A floor-cleaning robot stands at the front on one caster under a square post. This part, one on each side of the post, carries the post's bending load into the floor plate's stiff members.

Datum: the post's axis at the floor plate's underside; y rearward, z up, in mm.
- Post: 50 square with 6 mm corner radii, down to z -104, where a foot plate 96 square begins.
- Floor plate: 4 thick. Its front flange has its inner face at y -85.5, reaches z -40 and has an inner bend radius of 4.
- Cross tube: front face at y 80, from z 0 to -20.
- Load: 700 N upward and 600 N rearward, both at the wheel's axle, y 32, z -190.
- Wet floors; 400 pieces a year.

The two loads add up to 600 N × 190 mm + 700 N × 32 mm = 136 N·m at the floor plate. Passed on by the post alone, that is a couple of 2,730 N across 50 mm of 4 mm plate, which would flex. Reaching from flange to cross tube spreads it over 165.5 mm, which makes a couple of about 410 N for each of the two plates. The 700 N upthrust adds to this at the tube and takes from it at the flange: if the ends carry it all, each plate passes on about 590 N upward at the tube and 240 N downward at the flange.

I cut it flat from 4 mm S235, the floor plate's thickness, and weld and powder-coat it with the frame. The front corner is cut off at 45° to clear the flange's bend. The front edge runs 31 mm down the flange and the rear edge covers the tube's full 20 mm. From there the outline tapers to 40 mm wide at the post. It ends at z -92, which leaves 12 mm above the foot plate for that plate's own weld.

CAD program (CadQuery, mm):

```python
"""Caster gusset. Ties the post to the front flange and the first cross tube.

y and z are the brief's; x = 0 is the plate's own mid-plane, 27 mm to the side of the post's axis.
"""

import cadquery as cq

SKIRT_T = 2.5
SKIRT_FRONT = -332
CHASSIS_Z = 240
CHASSIS_T = 4
CHASSIS_FRONT = SKIRT_FRONT + SKIRT_T + 2 * CHASSIS_T
CROSS_TUBE, CROSS_TUBE_Y = (540, 40, 20, 2), (-140, 120, 294)
AXLE_Y = 210
CASTER_Y = AXLE_Y - 450
CASTER_H = 128

front, rear, foot = CHASSIS_FRONT - CASTER_Y, CROSS_TUBE_Y[0] - CROSS_TUBE[1] / 2 - CASTER_Y, CASTER_H + 20 - CHASSIS_Z
gusset = (
    cq.Workplane("YZ")
    .workplane(offset=-CHASSIS_T / 2)
    .polyline([
        (front, 0),
        (front - CHASSIS_T, -CHASSIS_T),
        (front - CHASSIS_T, -35),
        (-20, foot),
        (20, foot),
        (rear, -CROSS_TUBE[2]),
        (rear, 0),
    ])
    .close()
    .extrude(CHASSIS_T)
)

result = gusset
```
